A cleaning robot lifts its rear squeegee on two arms; this cross-piece joins the arms' feet and carries the squeegee's pivot. x from the centre plane, y rearward, z up; its top is at z 105.

On top stand lugs for the arms' bolts (x ±246.5 to ±259.2, y 327 to 377) and the lifting lever (x 0, y 356 to 420). M6 knobs come down through the arms' toes at x ±266.7, y 417.

From below come the squeegee's pivot at y 330 and its swing stop at y 270, both on x 0. Their M12 threads are 18 long, with nuts 10.8 high on top. Spring posts of 8 mm hang at x ±148, y 388.

A stalled actuator pushes the lever with 900 N, rearward and 20 degrees upward, at y 396, z 224.

Tyres fill x ±192 to ±262 up to y 288. Stay ahead of y 470. Wet. 150 a year.

All the neighbours meet one level, so a flat plate does the job: S235, laser-cut, with lugs, lever and spring posts welded on, then drilled and tapped. Bare S235 would rust in the wet, so it is painted last, with the threads masked.

The pivot's thread limits the thickness to 18 - 10.8 = 7.2 mm. I take 6.35, which also gives the knobs six turns of thread.

The arms between pivot and feet are 70 mm wide, and the stalled actuator sets that. Its upward part bends each side with about 30 N m, or 65 MPa. Its rearward part, 122 mm above the plate, twists each side with 52 N m, or 58 MPa. Together √(65² + 3 x 58²) = 120 MPa, about half the yield.

The plate widens to 108 mm at the ends, where lug and knob sit one behind the other. In the middle a narrow tongue runs forward between the tyres to y 250, so that the stop stands 60 mm from the pivot.

The part in OpenSCAD (millimetres):

```openscad
// Beam.

$fn = 96;

SIDES = [-1, 1];  // right, left
THICK = 6.35;
eps = 0.01;

ARM_X = 259.2;
ARM_T = 19.05;
BEAM_Z = 105;
TOE = [ARM_X + 7.5, 417];
BEAM_PLAN = [
    [28, 250, 18], [56, 338, 30], [225, 338, 30], [245, 322, 10],
    [ARM_X + ARM_T, 322, 4], [ARM_X + ARM_T, 430, 4],
    [235, 430, 10], [200, 408, 30], [40, 408, 20], [20, 426, 8]
];
TOE_KNOB_D = 6;
SWING_Y = 330;
STOP_R = 60;
SWING_D = 12.2;
SPRING_END = [148, 388];
POST_D = 8;

// The corners of a symmetric outline, from those of its +x half.
function pair(half) = concat(
    half,
    [for (i = [len(half) - 1 : -1 : 0]) [-half[i][0], half[i][1], half[i][2]]]
);

function xy(p) = [p[0], p[1]];
function unit(v) = v / norm(v);

// The points of the arc of radius r that rounds corner p, between its neighbours a and b.
function arc(a, p, b, r) =
    let (
        u = unit(a - p),
        v = unit(b - p),
        half = acos(u * v) / 2,
        centre = p + unit(u + v) * r / sin(half),
        first = p + u * r / tan(half) - centre,
        start = atan2(first[1], first[0]),
        turning = u[1] * v[0] - u[0] * v[1],
        sweep = sign(turning) * (180 - 2 * half),
        steps = ceil(abs(sweep) / 360 * $fn)
    )
    [for (i = [0 : steps]) centre + r * [cos(start + sweep * i / steps), sin(start + sweep * i / steps)]];

// A face from corners [u, v, radius].
module outline(corners) {
    n = len(corners);
    polygon([
        for (i = [0 : n - 1])
            each arc(xy(corners[(i + n - 1) % n]), xy(corners[i]), xy(corners[(i + 1) % n]), corners[i][2])
    ]);
}

// Holes through the beam.
module drill(places, d) {
    for (p = places)
        translate([p[0], p[1], BEAM_Z - THICK - eps])
            cylinder(d = d, h = THICK + 2 * eps);
}

module beam() {
    difference() {
        translate([0, 0, BEAM_Z - THICK])
            linear_extrude(THICK)
                outline(pair(BEAM_PLAN));
        drill([for (y = [SWING_Y, SWING_Y - STOP_R]) [0, y]], SWING_D);
        drill([for (s = SIDES) [s * SPRING_END[0], SPRING_END[1]]], POST_D + 0.2);
        drill([for (s = SIDES) [s * TOE[0], TOE[1]]], TOE_KNOB_D);
    }
}

beam();
```
